This plate is the foot of a hand-pushed projector, and everything stands on it. Datum: x = 0 on the centre line, y = 0 under the head's front face, y positive to the rear.

- Castors: axes at (±262, -68) and (±262, 408). Each screws into a boss of 35 diameter on the underside; the top must stay closed there.
- Column: centred on (0, 170), held by four M5 from below on 101 x 61. Its fixed screw has a 10 mm square that must not turn.
- Lashing loop: two M5 from below at (-240, 61) and (-240, 157).
- Ribs run underneath from a hub below the column, where they are 25 deep, to each boss, where they are 15.

Someone will step on it with 1,000 N at (0, -38). Reach no more than 80 beyond the castor axes, and leave toe room: at x = 0 nothing behind y = 375. It is used indoors and wiped with disinfectant. We need 400 a year.

The plate has to join bosses and ribs, so it is weldable S235, laser cut from 4 mm sheet and powder coated after welding. At 400 a year the outline needs no tool, so it can follow the job.

A lobe of radius 55 sits on each castor axis and leaves 37.5 mm of plate round the boss. Necks of radius 60 lead into straight front and side edges. The rear edge runs in at 33° from both lobes to a curve of radius 190, and reaches y = 340 in the middle. That is 123 mm of toe room.

There are no holes over the castors, so the bosses stay blind. The column gets four 5.5 holes and a 10.2 square hole that keeps its screw from turning; the loop gets two 5.5 holes. The square hole is masked for the powder coat: about 0.08 mm on each face would take 0.16 of its 0.2 mm play, and the laser's tolerance could take the rest. With the ribs, I estimate 136 MPa under the step, against a yield of 235. That is still to be tested.

CAD program (CadQuery, mm):

```python
"""Base plate."""

import math
import cadquery as cq

X = cq.Vector(1, 0, 0)
Y = cq.Vector(0, 1, 0)
SIDES = (1, -1)
CLEAR = {3: 3.4, 4: 4.5, 5: 5.5, 6: 6.6}
TRACK, FRONT_Y, REAR_Y, BASE_T = 524, -68, 408, 4
LOBE_R, NECK_R, SCOOP_ANGLE, SCOOP_R = 55, 60, 33, 190
HOOP_X = -240
HOOP_Y = 61
HOOP_SPAN = 96
COLUMN_Y = 170
OUTER_PORTS = (101, 61)
INNER_PORTS = (76, 36)
PORT_THREAD = {OUTER_PORTS: 5, INNER_PORTS: 6}
FIXED_SQUARE = 10


def grid(pitch, centre=(0, 0)):
    return [(centre[0] + i * pitch[0] / 2, centre[1] + j * pitch[1] / 2) for i in SIDES for j in SIDES]


side, scoop = TRACK / 2, math.radians(SCOOP_ANGLE)
neck = math.sqrt((LOBE_R + NECK_R) ** 2 - NECK_R ** 2)  # from a lobe's centre to where its neck meets the straight edge
share = LOBE_R / (LOBE_R + NECK_R)
front, rear = cq.Vector(side, FRONT_Y), cq.Vector(side, REAR_Y)
tail = rear + cq.Vector(-math.sin(scoop), math.cos(scoop)) * LOBE_R
apex = tail.y - tail.x * math.tan(scoop) + SCOOP_R * (1 / math.cos(scoop) - 1)
blend = cq.Vector(SCOOP_R * math.sin(scoop), apex + SCOOP_R * (1 - math.cos(scoop)))

plate = (
    cq.Workplane("XY")
    .moveTo(0, FRONT_Y)
    .lineTo(side - neck, FRONT_Y)
    .tangentArcPoint(front + cq.Vector(-neck, -NECK_R) * share, relative=False)
    .threePointArc(front + cq.Vector(1, -1).normalized() * LOBE_R, front + cq.Vector(NECK_R, neck) * share)
    .tangentArcPoint(front + Y * neck, relative=False)
    .lineTo(side, REAR_Y - neck)
    .tangentArcPoint(rear + cq.Vector(NECK_R, -neck) * share, relative=False)
    .threePointArc(rear + X * LOBE_R, tail)
    .lineTo(blend.x, blend.y)
    .tangentArcPoint((0, apex), relative=False)
    .close()
    .extrude(BASE_T)
    .mirror("YZ", union=True)
)

plate = (
    plate.pushPoints(grid(OUTER_PORTS, (0, COLUMN_Y)))
    .circle(CLEAR[PORT_THREAD[OUTER_PORTS]] / 2)
    .cutBlind(BASE_T)
)
plate = (
    plate.pushPoints([(0, COLUMN_Y)])
    .rect(FIXED_SQUARE + 0.2, FIXED_SQUARE + 0.2)  # keeps the fixed screw from turning
    .cutBlind(BASE_T)
)
plate = (
    plate.pushPoints([(HOOP_X, HOOP_Y), (HOOP_X, HOOP_Y + HOOP_SPAN)])
    .circle(CLEAR[5] / 2)
    .cutBlind(BASE_T)
)

result = plate
```
